- In the foot of a bench robot, four flat supply cables wind and unwind like a clock spring as the waist turns ±150°. This part guides that coil. Needed: 150 a year.
- Datum: the waist axis, and the reducer's fixed rear face, 90 mm across, at height 0.
- Below: a spinning pulley, 59 across with its belt, top at 10.5. The belt leaves toward −x.
- Centre: a drum 40 across, from 11.5 to 17. It stands still while this part turns round it.
- Above: a flat cover at 18.5.
- Around: the foot's wall, 67.5 from the axis at front and sides.
- Supports: the reducer's face, and two pads with M4 threads at x = −59, y = ±43, height −17.5.
- Cables: each 1.8 × 5 mm, standing on edge, 7.5 wide together, 2.3 turns. They leave toward −x near y = 61.

Height is scarce: 8 mm between pulley and cover. I spend 1 on clearance, 1.2 on the floor, 4.8 on the wall and 1 on clearance again. The cover acts as the lid that keeps the cables in.

Tray, skirt and legs are one piece of sintered PA12. At 150 a year that saves a mould and several joints, and tumbling smooths the surface on which the cables slide.

The tray is 130 inside with a 1.3 wall, which stays 1.2 from the foot. A 42 hole clears the drum by 1 all round. The skirt, 82 inside and 86 outside, stands on the reducer round the pulley, with a 66 gap for the belt. Two 9 mm legs reach the pads. They stand outside the wall, so their screw heads can't touch the coil. A straight trough 8 wide leads the cables off the coil toward −x.

The model, in FreeCAD:

```python
"""Cable tray. Stands on the waist's reducer and on two legs, over pulley and belt; the foot cover is its lid.
The reducer is fitted with its output down; its rear face, the brief's height 0, is at z = 53.5 here."""

import math
import FreeCAD as App
import Part
from FreeCAD import Vector

CLEAR = {3: 3.4, 4: 4.5, 5: 5.5}

# A closed strain wave unit: its flange seats on z = 0 and its output looks up.
SIZE25_DEPTH = 27.5
SIZE25_OUT_Z = 21
BASE_HUB = 5
DRUM_D = 40
GATE_W = 8
TRAY_D, TRAY_WALL, TRAY_LOW, TRAY_T, TRAY_TOP, TRAY_OUTLET = 130, 1.3, 65, 1.2, 71, -45  # the cables lie in it round the drum, like a clock spring
TRAY_SKIRT = (82, 86)
TRAY_BELT_GAP = 66
TRAY_LEG = (-59, 43)
TRAY_LEG_D = 9
WAIST_SEAT = BASE_HUB + SIZE25_OUT_Z
DECK_TOP = 34
TRAY_PAD = DECK_TOP + 2


def disc(d, z0, z1, x=0, y=0):
    return Part.makeCylinder(d / 2, z1 - z0, Vector(x, y, z0))


def slot(w, a, b, z0, z1):
    a, b = Vector(a[0], a[1], z0), Vector(b[0], b[1], z0)
    along = (b - a).normalize() * (w / 2)
    side = Vector(-along.y, along.x, 0)
    wire = Part.Wire([
        Part.Arc(b - side, b + along, b + side).toShape(),
        Part.LineSegment(b + side, a + side).toShape(),
        Part.Arc(a + side, a - along, a - side).toShape(),
        Part.LineSegment(a - side, b - side).toShape(),
    ])
    return Part.Face(wire).extrude(Vector(0, 0, z1 - z0))


def round_with_outlet(radius, y, z0, z1):
    """A disc with a straight outlet that leaves it at the tangent, between y and the radius."""
    top = Vector(0, radius, z0)
    outer = Vector(TRAY_OUTLET, radius, z0)
    inner = Vector(TRAY_OUTLET, y, z0)
    corner = Vector(-math.sqrt(radius ** 2 - y ** 2), y, z0)
    wire = Part.Wire([
        Part.LineSegment(top, outer).toShape(),
        Part.LineSegment(outer, inner).toShape(),
        Part.LineSegment(inner, corner).toShape(),
        Part.Arc(corner, Vector(0, -radius, z0), top).toShape(),
    ])
    return Part.Face(wire).extrude(Vector(0, 0, z1 - z0))


TRAY_FLOOR = TRAY_LOW + TRAY_T
TRAY_LEGS = [(TRAY_LEG[0], s * TRAY_LEG[1]) for s in (1, -1)]

r = TRAY_D / 2
skirt_z = WAIST_SEAT + SIZE25_DEPTH

skirt = disc(TRAY_SKIRT[1], skirt_z, TRAY_LOW).cut(disc(TRAY_SKIRT[0], skirt_z, TRAY_LOW))
skirt = skirt.cut(Part.makeBox(r, TRAY_BELT_GAP, TRAY_LOW - skirt_z, Vector(-r, -TRAY_BELT_GAP / 2, skirt_z)))

tray = round_with_outlet(r + TRAY_WALL, r - GATE_W - TRAY_WALL, TRAY_LOW, TRAY_TOP)
tray = tray.fuse(skirt)
for x, y in TRAY_LEGS:
    tray = tray.fuse(slot(TRAY_LEG_D, (0.8 * x, 0.8 * y), (x, y), TRAY_LOW - 3, TRAY_FLOOR))
    tray = tray.fuse(disc(TRAY_LEG_D, TRAY_PAD, TRAY_FLOOR, x, y))
tray = tray.removeSplitter()

tray = tray.cut(round_with_outlet(r, r - GATE_W, TRAY_FLOOR, TRAY_TOP))
tray = tray.cut(disc(DRUM_D + 2, TRAY_LOW, TRAY_FLOOR))
for x, y in TRAY_LEGS:
    tray = tray.cut(disc(CLEAR[4], TRAY_PAD, TRAY_FLOOR, x, y))

result = tray.removeSplitter()
Part.show(result)
```
